The pivots of our palletizer have a 40 mm shaft in two taper roller bearings, inside a fork. On one side a lock nut must set the bearings' preload without squeezing the fork together. This part carries the nut's force past the fork's ear.

Distances along the shaft from the pivot's middle: back of the bearing's inner ring 63 mm; a lip seal for a 50 mm shaft from 65 to 73; the ear's 50 mm H7 bore from 75 to 78, depending on the pivot, up to 88, where a recess for the nut begins. The nut is 58 mm across, on M40 × 1.5. The ear passes up to 12.5 kN across the axis into the shaft here. Grease inside, dust outside. Five pivots in each machine: 600 a year.

The nut has to bear on this sleeve and never on the ear. From the bearing at 63 mm to the recess floor at 88 is 25 mm, so I make it 26 mm long: it stands 1 mm proud, and the fork stays unstressed.

The outside is 49.97 mm, which slides in the ear's bore and is also the track for the seal. A lip wearing on soft steel in dust would soon cut a groove, so the sleeve is 42CrMo4, turned from tube, hardened and ground inside and out. The bore is 40.04 mm, so that it slides on the shaft while the nut is set.

The inner end tapers by 1.75 mm in radius over the first 4 mm, to open the seal's lip. That makes the end 46.5 mm across, which is what a seal for a 50 mm shaft asks for. A taper of only 0.8 mm would leave 48.4, about 1.9 too much, and its edge could catch the lip and cut it. The taper's edges are rounded, by 0.3 mm at the end and by 2 mm where the lip slides up onto the full diameter; with that it ends at 67.4 mm from the pivot's middle, short of the lip's track near 71. In the thinnest ear, 10 mm, the cross load presses with 12,500 / (50 × 10) = 25 MPa.

CAD program (FreeCAD, mm):

```python
"""Pivot sleeve. z = 0 is its inner end, 63 mm from the pivot's middle; z runs outward, to the nut."""

import math

import FreeCAD as App
import Part
from FreeCAD import Vector

PLAY = 0.03
FORK_OUT = 100
SHAFT_D = 40
SHOULDER_D = 50
RECESS = 12
CONE_BACK = 63


def outline(*corners):
    """A face through corners (x, y), or (x, y, radius) where one is rounded."""
    points = [Vector(corner[0], 0, corner[1]) for corner in corners]
    bends = []  # start, middle and end of each corner
    for i, corner in enumerate(corners):
        p = points[i]
        if len(corner) == 2:
            bends.append((p, p, p))
            continue
        radius = corner[2]
        back = (points[i - 1] - p).normalize()
        ahead = (points[(i + 1) % len(points)] - p).normalize()
        angle = back.getAngle(ahead) / 2
        reach = radius / math.tan(angle)
        middle = p + (back + ahead).normalize() * (radius / math.sin(angle) - radius)
        bends.append((p + back * reach, middle, p + ahead * reach))

    edges = []
    for previous, bend, corner in zip(bends[-1:] + bends[:-1], bends, corners):
        edges.append(Part.LineSegment(previous[2], bend[0]).toShape())
        if len(corner) == 3:
            edges.append(Part.Arc(*bend).toShape())
    return Part.Face(Part.Wire(edges))


def turned(*profile):
    """Revolves a half section (radius, z) about z."""
    return outline(*profile).revolve(Vector(0, 0, 0), Vector(0, 0, 1), 360)


half = FORK_OUT

r, length = (SHOULDER_D - PLAY) / 2, half - RECESS + 1 - CONE_BACK
# the taper, with rounded edges, opens the seal's lip
part = turned((SHAFT_D / 2 + 0.02, 0), (r - 1.75, 0, 0.3), (r, 4, 2), (r, length), (SHAFT_D / 2 + 0.02, length))

result = part
Part.show(result)
```
